Sound must not leak between a loudspeaker driver and the cover in front of it. Please design the seal.

Both parts are centred on the driver's axis. The driver has a flat metal face from its 13 mm throat out to 26 mm diameter. Facing it is a flat plastic collar, 13 mm inside and 19 mm outside. When the cover is screwed down, the two faces stand 0.8 mm apart. The seal is laid on the driver by hand before the cover goes on, and may end up slightly off centre.

The driver takes 15 W and gets warm. The unit works outdoors from -20 to 45 °C. One is needed in each of 4,000 units a year.

The gap is 0.8 mm, so a 1 mm sheet is squeezed by 20%. The sheet must be soft closed-cell silicone sponge: at about 0.06 MPa over the collar's 151 mm² it presses with some 9 N. That takes up small errors in both faces without loading the plastic cover much. Solid silicone of 50 Shore A would bow the cover: it presses with 2.1 MPa x 0.2 x 151 mm² = 63 N even if it slips freely on both faces, and with several times that when friction holds it. Silicone stays soft at -20 °C and stands the driver's warmth.

The bore is 13 mm, equal to the throat, so it hardly narrows the passage or leaves a pocket beside it. The outside is 21 mm, 1 mm beyond the collar all round. A ring laid a little off centre still reaches the collar's outer edge all round, and it stays well inside the driver's 26 mm face.

A flat ring needs no mould: a steel-rule die cuts it from sheet.

CAD program (CadQuery, mm):

```python
"""Driver gasket. ."""

import cadquery as cq

DRIVER_GASKET = 1
THROAT_D = 13


result = (
    cq.Workplane("XY")
    .circle((THROAT_D + 8) / 2)
    .circle(THROAT_D / 2)
    .extrude(DRIVER_GASKET)
)
```
